An exhibit rover carries an ultraviolet tube across its nose, and this part holds the tube's left end ahead of the body. Take the tube's axis as datum. The body's left wall is flush with the part's inner face; it ends 21 mm behind the axis and has two M3 threads 28.5 mm behind it, one 10.5 mm below and one 13 mm above. The lamp holder pushes in from the inner side, on the axis, with a peg 5.1 mm thick and 3.2 mm long; its flange is 22 mm across and its body 16 mm. The deck's underside passes 23 mm above the axis. Tube and holders together weigh 24 g, and the rover moves at 40 mm/s in dry halls. We need 20 a year.

The load is only a few grams, so position matters more than strength: the holder must sit square and on the axis. I laser-cut the part from 6.35 mm acetal plate. That thickness takes a blind peg hole, 5 mm across and 3.5 mm deep, and leaves 2.8 mm behind it, so the outer face stays closed. The 5.1 mm peg is a press fit in it.

The plate is 42 mm long and 39 mm high. It reaches from 8 mm ahead of the axis to 34 mm behind it, and its top edge meets the deck. The holder's flange overhangs the front edge by 3 mm, but its 16 mm body is fully backed. Two 3.4 mm holes, 23.5 mm apart, fix the plate's angle on the wall. The lower front corner, which visitors can reach, has a 9 mm radius. Peg hole and screw holes are finished on the drill press.

The model, in build123d:

```python
"""Lamp bracket left. About the lamp's axis; the face on the wall is y = 0."""

from build123d import *

PLATE = 6.35
CLEAR = {2: 2.4, 2.5: 2.9, 3: 3.4, 4: 4.5, 5: 5.5}
BODY_H = 101
BODY_Z = 101
DECK_Z = BODY_Z + BODY_H
LAMP_X = -153
LAMP_Z = 179
LAMP_BRACKET_X, LAMP_BRACKET_Z = (-161, -119), 163
LAMP_SCREWS = [(-124.5, 168.5), (-124.5, 192)]
HOLDER_PEG = 5
HOLDER_PEG_L = 3.2
BASE = (Align.CENTER, Align.CENTER, Align.MIN)


def side_view(y):
    """Sketch plane with x and z; it extrudes toward -y."""
    return Plane((0, y, 0), (1, 0, 0), (0, -1, 0))


def outline(points):
    """A polygon through (x, y) or (x, y, corner radius)."""
    with BuildSketch() as sketch:
        with BuildLine():
            Polyline(*[p[:2] for p in points], close=True)
        make_face()
        for x, y, r in (p for p in points if len(p) > 2 and p[2]):
            fillet(sketch.vertices().sort_by_distance((x, y, 0))[0], r)
    return sketch.sketch


def slab(plane, sketch, depth, mode=Mode.ADD, both=False):
    extrude(plane * sketch, depth, dir=plane.z_dir, both=both, mode=mode)


def pegs(places, way, d, length, mode=Mode.ADD):
    with Locations(*[Plane(p, z_dir=way) for p in places]):
        Cylinder(d / 2, length, align=BASE, mode=mode)


def holes(places, way, d, depth):
    pegs(places, way, d, depth, Mode.SUBTRACT)


side = -1

front, rear = (x - LAMP_X for x in LAMP_BRACKET_X)
low, top = LAMP_BRACKET_Z - LAMP_Z, DECK_Z - LAMP_Z
with BuildPart() as bracket:
    slab(side_view(PLATE), outline([(front, top), (front, low, 9), (rear, low, 2), (rear, top)]), PLATE)
    holes([(x - LAMP_X, 0, z - LAMP_Z) for x, z in LAMP_SCREWS], (0, 1, 0), CLEAR[3], PLATE)
    holes([(0, 0, 0)], (0, 1, 0), HOLDER_PEG, HOLDER_PEG_L + 0.3)
    if side < 0:
        mirror(about=Plane.XZ, mode=Mode.REPLACE)

result = bracket.part
```
